To let switches sense a gripper's fingers, this part carries a magnet, 2 mm across and 5 mm long, on a finger's drive roller that moves 4 mm in a straight line; sizes are from that 4 mm roller, with x toward the motor shaft and z up from the cam on which the part lies. The shaft carries a loose 6.4 mm roller that is 7 mm away when closed and 11 mm when open, and the other finger's 4 mm roller moves on the same line between 14 and 22 mm. There is 1.3 mm of height over the cam, except in a pocket at y 8 to 12.8 that is 7.5 mm high and runs from x 0 to 14 when closed and 4 to 18 when open; the magnet lies along x near the pocket's outer wall, central to it at mid-stroke, and 1,500 holders are needed a year.

One roller can carry the part but can't keep it from turning, so the shaft has to guide it. That makes it a fork: a 4.1 mm hole on the finger's roller, and a slot 6.5 mm wide that slides along the 6.4 mm shaft roller. The other finger's roller passes through the same slot with 1.25 mm to spare on each side.

The fork is 1 mm thick, which leaves 0.3 mm under the ceiling. Its prongs reach 18 mm, past the shaft roller even when open.

An arm rises from one side into the pocket, to 7.1 mm. It stands at x = 9 mm, so the magnet is central at mid-stroke and moves 2 mm to each side. The magnet is glued into a 2.1 mm cross hole.

I mill it from 6061 bar, which doesn't disturb the magnet's field, and anodise it because it slides on the cam.

The part in build123d (millimetres):

```python
"""Magnet holder. A fork that rides on one pin roller and carries the magnet along the switch grooves. Origin: under that roller's hole."""

from build123d import *

LEAD = 0.3                      # lead-in chamfers
PIN_CLOSED, STROKE = 7, 4       # each pin's distance from the axis, and its travel
FORK_T = 1
FORK_L = 18
FORK_W = 14
FORK_GAP = 6.5
FORK_NOSE, FORK_NOSE_R, FORK_SHOULDER, FORK_HOLE = 3.3, 2, 3, 4.1
FORK_THROAT, FORK_THROAT_R, FORK_R = 3.5, 3, 1.6
ARM_L, ARM_Y, ARM_H, ARM_R = 6, (9, 12.4), 7.1, 0.5
ARM_X = PIN_CLOSED + STROKE / 2                     # the magnet is central at mid-stroke
MAGNET_Y = 10.9
MAGNET_H = 5.6
MAGNET_HOLE = 2.1


def outline(points, plane=Plane.XZ):
    """A sketch through corners (u, v) or (u, v, radius)."""
    with BuildSketch(plane) as sketch:
        Polygon(*[p[:2] for p in points], align=None)
        for u, v, radius in (p for p in points if len(p) == 3):
            fillet(sketch.vertices().sort_by_distance((u, v, 0))[0], radius)
    return sketch.sketch


FORK_OUTLINE = [(-FORK_NOSE, -FORK_NOSE, FORK_NOSE_R), (FORK_SHOULDER, -FORK_W / 2, FORK_R), (FORK_L, -FORK_W / 2, ARM_R),
                (FORK_L, -FORK_GAP / 2, ARM_R), (FORK_THROAT, -FORK_GAP / 2, FORK_THROAT_R),
                (FORK_THROAT, FORK_GAP / 2, FORK_THROAT_R), (FORK_L, FORK_GAP / 2, ARM_R), (FORK_L, FORK_W / 2, ARM_R),
                (ARM_X + ARM_L / 2, FORK_W / 2, FORK_R), (ARM_X + ARM_L / 2, ARM_Y[1], ARM_R), (ARM_X - ARM_L / 2, ARM_Y[1], ARM_R),
                (ARM_X - ARM_L / 2, ARM_Y[0], FORK_R), (-FORK_NOSE, FORK_NOSE, FORK_NOSE_R)]

with BuildPart() as holder:
    extrude(outline(FORK_OUTLINE, Plane.XY), amount=FORK_T, dir=(0, 0, 1))
    with BuildSketch(Plane.XY.offset(FORK_T)):
        with Locations((ARM_X, sum(ARM_Y) / 2)):
            RectangleRounded(ARM_L, ARM_Y[1] - ARM_Y[0], ARM_R)
    extrude(amount=ARM_H - FORK_T)
    with Locations(Location((0, 0, 0), (180, 0, 0))):
        CounterSinkHole(FORK_HOLE / 2, FORK_HOLE / 2 + LEAD, counter_sink_angle=90)
    with BuildSketch(Plane.YZ.offset(ARM_X)):
        with Locations((MAGNET_Y, MAGNET_H)):
            Circle(MAGNET_HOLE / 2)
    extrude(amount=ARM_L, both=True, mode=Mode.SUBTRACT)

result = holder.part
```
